Behind a drone's battery, two spring latches hold the pack down. They need a firm support across the frame that doesn't rely on the thin tail cover.

Datum: midway between the latches, on the battery bay's plate; x sideways, y rearward, z up.
- Frame: M6 threads below the plate at (±163, -2), screwed from above.
- Latches: bases 20 mm deep at z = 40, centred at x = ±95. Each has two M5 screws, 15 mm either side of its centre, at y = -2. Only the top is reachable.
- The battery's connector crosses beneath at the middle, 66 mm wide and 6 mm high.
- The battery's edge is at y = -12; the cover's wall is at y = 39.
- Load: a 14 kg battery at 3 g upward, 206 N at each latch, whose bolt bears on the battery at y = -16.
- 2,000 a year.

A standard 40 x 20 x 2 mm box section in 6061-T6 sets the latches at the right height with no spacers, and its 20 mm width clears the battery's edge by 2 mm. Sawn stock needs no tool, which suits 2,000 a year.

The frame screws sit in the floor of the box, where a driver would not reach. So the ends are mitred at 45 degrees: the beam is 344 mm long at the bottom and 264 mm at the top, which opens the space above both screws.

A notch, 70 x 8 mm, lets the connector pass below. That is the weakest section in bending along the beam. Between the latches the bending is 206 N x 68 mm = 14 N m, and the remaining inverted channel sees about 16 MPa, so the notch costs nothing that matters.

The floor at the frame screws is worked harder. The bolts pull 14 mm ahead of these screws, which tips the beam with 206 N x 14 mm = 2.9 N m at each end. At worst the beam rocks on its rear edge, 12 mm behind the screws, which then bears 2.9 N m / 12 mm = 240 N. The screw's 10.5 mm head clamps the floor to within 6.75 mm of that edge, so the floor bends with 240 N x 6.75 mm = 1.6 N m. The beam ends 9 mm beyond the screw, so only an 18 mm strip of the 2 mm floor is counted on, and it sees about 135 MPa. 6061-T6 yields at 240 MPa, so the floor holds as long as the screws are tight.

The top wall is too thin for M5 threads and closed from below, so it has 7 mm holes for rivet nuts. The beam is anodised.

CAD program (CadQuery, mm):

```python
"""Latch beam. Its ends are mitred, so that a driver reaches the screws in its floor."""

import cadquery as cq

PORTS = [(209, 192), (163, 256), (155, 214)]  # M6 screw ports of a corner
LATCH_BEAM_L, LATCH_BEAM_W, LATCH_BEAM_H, LATCH_BEAM_WALL, LATCH_NOTCH = 344, 20, 40, 2, (70, 8)  # a box section from corner to corner, notched over the socket
LATCH_AT = (95, 258)
LATCH_EAR = 15


def both(half):
    """An outline from its +x half."""
    return half + [(-x, *rest) for x, *rest in reversed(half)]


CLEAR = {3: 3.4, 4: 4.5, 5: 5.5, 6: 6.6, 8: 9}

NUT_HOLE = 7  # closed rivet nuts M5
LATCHES = both([LATCH_AT])
LATCH_EARS = [(s * LATCH_EAR, -2) for s in (-1, 1)]
LATCH_SCREWS = [(x + dx, y + dy) for x, y in LATCHES for dx, dy in LATCH_EARS]

half, (notch_w, notch_h) = LATCH_BEAM_L / 2, LATCH_NOTCH

carrier = (
    cq.Workplane("XZ")
    .polyline(both([(half, 0), (half - LATCH_BEAM_H, LATCH_BEAM_H)]))
    .close()
    .extrude(LATCH_BEAM_W / 2, both=True)
)
bore = (
    cq.Workplane("YZ")
    .center(0, LATCH_BEAM_H / 2)
    .rect(LATCH_BEAM_W - 2 * LATCH_BEAM_WALL, LATCH_BEAM_H - 2 * LATCH_BEAM_WALL)
    .extrude(half, both=True)
)
notch = cq.Workplane("XY").box(notch_w, 2 * LATCH_BEAM_W, notch_h, centered=(True, True, False))
carrier = carrier.cut(bore).cut(notch)

carrier = (
    carrier.copyWorkplane(cq.Workplane("XY", origin=(0, 0, LATCH_BEAM_H)))
    .pushPoints([(x, y - LATCH_AT[1]) for x, y in LATCH_SCREWS])
    .circle(NUT_HOLE / 2)
    .cutBlind(-(LATCH_BEAM_WALL + 1))
    .copyWorkplane(cq.Workplane("XY"))
    .pushPoints([(x, y - LATCH_AT[1]) for x, y in both(PORTS[1:2])])
    .circle(CLEAR[6] / 2)
    .cutBlind(LATCH_BEAM_WALL + 1)
)

result = carrier
```
